- Hides the neck of a robot from below and from the sides; turns with it.
- Datum: centre of the neck flange's top face; front is minus x.
- Flange: 58 diameter, 14 thick, below the datum face.
- Two steel feet, 3 thick, lie on that face. They have 3.6 holes at x = -32 and 12, y = ±31, open from above.
- Fixed collar below: lip edge at radius 99, height 1.5; floor at height -5.5, bored to radius 53. The gap to it must stay under 5.
- Head above: nods 17° each way about an axis at x = -10, height 144.5. Its underside sweeps a radius of 135, its chin 143, its nape about 150. At the rim, where fingers enter, keep 12 or more from it.
- The feet are bolted down after this part is laid in place.
- Carries only itself and a child's fingers.
- 2,000 a year.

Two gaps decide this part, and one sphere serves both. With its centre near the nodding axis, at height 138.5, an outer radius of 165 leaves 4 mm to the collar's lip. The inner radius of 162.5 keeps the rim more than 12 from the nodding head. Turning changes neither.

The bottom is cut flat, and its 2.5 mm floor lies level with the flange in a 58.6 mm hole. The rim leans 5°, lower in front to leave the chin room and higher behind.

The dish must lie loose while the feet are set, so it hangs from them afterwards. Four 6.2 mm bosses under the floor take tapping screws from above. They reach 9.5 mm down, with pilots 7.5 mm deep that stay closed below.

ABS, moulded and painted silver; its parting leans with the rim. The rim's edges are rounded by 1 mm for fingers.

The model, in build123d:

```python
"""Neck dish. Heights count from the ground under the robot: the datum, the top face of the neck flange, is at z = 570.5 (YOKE_Z)."""

import math
from build123d import *

THIN_WALL = 2.5
DRAFT, SHUT_OFF = 1, 3
BOSS_D = 6.2
PILOT_D = 2.4
PLATE = 3
DISH_R, DISH_Z, DISH_FLOOR = 165, 709, 568  # a sphere that stays over 12 from the nodding head, and under 5 from the collar
DISH_RIM, DISH_LEAN = 49, 5  # half the angle of its rim, which is lower under the chin
HEAD_X = -10
SPINDLE_FLANGE = (58, 14)
YOKE_Z = DISH_FLOOR + THIN_WALL
DISH_SCREWS = (44, 62)
DISH_BOSS_H = 9.5
UP = (Align.CENTER, Align.CENTER, Align.MIN)
FLIP = Rot(180, 0, 0)
SLOPE, SHUT_OFF_SLOPE = (math.tan(math.radians(angle)) for angle in (DRAFT, SHUT_OFF))
FAR = 1500


def corners(length, width):
    return [(x * length / 2, y * width / 2) for x in (-1, 1) for y in (-1, 1)]


def keep_above(plane):
    """Keeps what lies on the plane's upper side."""
    with Locations(plane):
        Box(FAR, FAR, FAR, align=UP, mode=Mode.INTERSECT)


def peg(diameter, length, mode=Mode.ADD):
    """A round post that grows by the draft along +z."""
    Cone(diameter / 2, diameter / 2 + length * SLOPE, length, align=UP, mode=mode)


def pilot(depth, mode=Mode.ADD, diameter=PILOT_D):
    """The cored hole for a tapping screw, which narrows along +z."""
    Cone(diameter / 2, diameter / 2 - 0.6 * SLOPE * depth, depth, align=UP, mode=mode)


def shell(outside, inside):
    with BuildPart() as piece:
        add(outside)
        add(inside, mode=Mode.SUBTRACT)
    return piece.part


DISH_SEATS = [Pos(HEAD_X + x, y, YOKE_Z) for x, y in corners(*DISH_SCREWS)]
DISH_AXIS = Pos(0, 0, DISH_Z) * Rot(0, 180 - DISH_LEAN, 0)


def dish_bowl(wall=0):
    with BuildPart() as bowl:
        with Locations((0, 0, DISH_Z)):
            Sphere(DISH_R - wall)
        keep_above(Plane.XY.offset(DISH_FLOOR + wall))
    return bowl.part


def holes(plane, diameter, points, depth=PLATE):
    with Locations(plane), Locations(*points):
        Cylinder(diameter / 2, 2 * depth, mode=Mode.SUBTRACT)


with BuildPart() as dish:
    add(shell(dish_bowl(), dish_bowl(THIN_WALL)))
    with Locations(DISH_AXIS):
        Cone(0, DISH_R * math.tan(math.radians(DISH_RIM)), DISH_R, align=UP, mode=Mode.INTERSECT)
    fillet(dish.faces().filter_by(GeomType.CONE).edges().filter_by(lambda edge: edge.length > DISH_R), 1)
    holes(Plane.XY.offset(YOKE_Z), SPINDLE_FLANGE[0] + 0.6, [(0, 0)])
    with Locations(*DISH_SEATS):  # it hangs under the yoke's feet
        with Locations((0, 0, -DISH_BOSS_H)):
            peg(BOSS_D, DISH_BOSS_H - THIN_WALL)
        with Locations(FLIP):
            pilot(DISH_BOSS_H - 2, Mode.SUBTRACT)

result = dish.part
```
